Your shaft lies across a robot arm's tail. A mitre gear drives it, and two cord drums on it pull the elbow. Distances are from its middle; the gear's side is positive.

- Flanged bearings, 5 mm bore, 4 mm wide, begin at +29 and -29 mm.
- Gear: 8 mm bore, from +9.1 to +19.5 mm, with a 2.5 mm cross hole at +16.
- Drums: 8 mm bore, starting at +19.5 and -19.5 mm, with 2.5 mm cross holes at +22.5 and -22.5.
- A fixed bridge passes below, 4.9 mm from the axis. A bearing in it stands 0.1 mm proud, 4.8 mm from the axis.

At peak the gear brings in 4.0 Nm, and half leaves at each drum. The teeth push with about 400 N at +10.4 mm, and each drum's cords pull with 170 N. The load reverses and the shaft turns, so think of fatigue. Gear and drums must not creep along the shaft. Quantity: 50 a year.

The weak place is the gear's cross hole. Of the teeth's push, the near bearing takes 400 x 41.4/62 = 267 N, which bends the shaft there with 267 x 15 mm = 4.0 Nm. The cords pull close to the bearings and add little. An 8 mm seat with a 2.5 mm hole keeps a section modulus of about 25 mm³, so the nominal stress is 160 MPa. A 6 mm seat would keep 7.5 mm³ and see about 530 MPa. With the hole's notch effect I estimate under 340 MPa, still to be tested.

So the material is 42CrMo4, turned from bar that is bought quenched and tempered.

The middle is a 9 mm body from -19.5 to +9.1 mm. The gear stops on one end of it and the far drum on the other; the near drum butts on the gear. The body clears the bridge by 0.4 mm and the bearing in it by 0.3 mm. Seats are 7.98 mm for a sliding fit, and three 2.5 mm cross holes take the pins that carry the torque. The 5 mm journals begin at shoulders 29 mm out.

CAD program (CadQuery, mm):

```python
"""Elbow cross shaft."""

import math
import cadquery as cq

BF695_BORE, BF695_WIDTH = 5, 4
FLANGE_T = 1  # of the flanged bearing
MITRE_MODULE, MITRE_FACE = 1.25, 6
MITRE_BACK, MITRE_PIN = 19.5, 16  # back and pin: from the apex
MITRE_TEETH = 20
CROSS_D = 8
CROSS_PIN_D = 2.5
LEAD_IN = 0.3
DRUM_PIN_Z = 3
TAIL_Y = 30  # inside of the tail plates


def back_cone(rise):
    """Radius and height of a point on a mitre gear's back cone, so far outside its pitch circle."""
    r, step = MITRE_MODULE * MITRE_TEETH / 2, rise * math.sqrt(0.5)
    return r + step, r - step


def turned(r, bottom, top, chamfer):
    """A round length of the shaft, chamfered at both ends."""
    return (
        cq.Workplane("XY", origin=(0, 0, bottom))
        .cylinder(top - bottom, r, centered=(True, True, False))
        .faces("|Z")
        .edges()
        .chamfer(chamfer)
    )


CROSS_SHOULDER, CROSS_BODY_R, CROSS_SEAT_R = TAIL_Y - FLANGE_T, 4.5, CROSS_D / 2 - 0.01
CROSS_END = CROSS_SHOULDER + BF695_WIDTH

# The gear stops on one end of the thick body, and the far drum on the other.
toe = back_cone(-1.5 * MITRE_MODULE)[1] * (1 - MITRE_FACE / math.hypot(*back_cone(0)))
journals = turned(BF695_BORE / 2, -CROSS_END, CROSS_END, LEAD_IN)
seats = turned(CROSS_SEAT_R, -CROSS_SHOULDER, CROSS_SHOULDER, 0.6)
body = turned(CROSS_BODY_R, -MITRE_BACK, toe, 0.1)

# For spring pins, along x through the shaft: the gear's, then one for each drum.
drum_pin = MITRE_BACK + DRUM_PIN_Z
cross_holes = (
    cq.Workplane("YZ")
    .pushPoints([(0, MITRE_PIN), (0, drum_pin), (0, -drum_pin)])
    .circle(CROSS_PIN_D / 2)
    .extrude(CROSS_D / 2, both=True)
)

result = journals.union(seats).union(body).cut(cross_holes)
```
